A downward camera has to hang under the tail of a small drone. With the frame's centre as datum and y rearward, two M2.5 frame screws are at (±31.1, 46.7) mm. They come from below, pass the bracket and a 1.6 mm frame plate, and enter two separate arms. The bracket lies flat against that plate.

The camera is a 38 mm square board, 1.6 mm thick, centred at (0, 62), with 2.2 mm holes on a 34 mm square. It is hung by M2 x 5 screws from below, with 1 mm spacers above it. A chip 9 mm square and 1.2 mm high stands on its upper face at (0, 64). Camera and board weigh 7.5 g. The ground is 29 mm below the frame plate, so keep it shallow. Ten sets a year; dry use.

A flat plate keeps the camera high and level, so there is no bend. It is 5052 aluminium, laser cut, then drilled and tapped.

The M2 screws set the thickness. Of their 5 mm, 2.6 go through board and spacer, which leaves 2.4 mm of thread. A 2.5 mm sheet uses all of it, and the screw tips stay off the frame plate.

A bar 12 mm wide joins the two frame screws. Its holes are 3.1 mm, since the threads are on separate arms. From it a plate 43 mm wide runs to y = 84 mm, with 3.3 mm of metal or more outside each tapped hole. The chip is 0.2 mm taller than the spacers, so a window of 24 x 20 mm is cut above it, centred at y = 64.

The part in build123d (millimetres):

```python
"""Camera bracket."""

import math
from build123d import *

SIDES = (1, -1)
OUTER_SCREW = (55, 11)
M2_5_COARSE = 3.1
ROUTED_CORNER = 2
BRACKET_T, BRACKET_BAR, BRACKET_HALF, BRACKET_END, BRACKET_WINDOW = 2.5, 12, 21.5, 84, (24, 20)
CAMERA_Y = 62
CAMERA_PITCH = 34
CAMERA_HOLES = [(sx * CAMERA_PITCH / 2, CAMERA_Y + sy * CAMERA_PITCH / 2) for sx in SIDES for sy in SIDES]


def turned(point, angle):
    """A point turned about the upright axis."""
    c, s = math.cos(math.radians(angle)), math.sin(math.radians(angle))
    return (point[0] * c - point[1] * s, point[0] * s + point[1] * c, *point[2:])


SCREW_NEAR, SCREW_FAR = turned(OUTER_SCREW, 45)
BRACKET_SCREWS = [(side * SCREW_NEAR, SCREW_FAR) for side in SIDES]


def bracket_plan():
    with BuildSketch() as plan:
        with Locations((0, SCREW_FAR)):
            SlotCenterToCenter(2 * SCREW_NEAR, BRACKET_BAR)
            Rectangle(2 * BRACKET_HALF, BRACKET_END - SCREW_FAR, align=(Align.CENTER, Align.MIN))
        fillet(plan.vertices().filter_by(lambda v: abs(abs(v.X) - BRACKET_HALF) < 0.01), 2 * ROUTED_CORNER)
        with Locations((0, CAMERA_Y + ROUTED_CORNER)):
            RectangleRounded(*BRACKET_WINDOW, 2 * ROUTED_CORNER, mode=Mode.SUBTRACT)
        with Locations(*BRACKET_SCREWS):
            Circle(M2_5_COARSE / 2, mode=Mode.SUBTRACT)
    return plan.sketch


with BuildPart() as bracket:
    extrude(bracket_plan(), amount=BRACKET_T)
    with Locations(*CAMERA_HOLES):
        Hole(1)  # M2

result = bracket.part
```
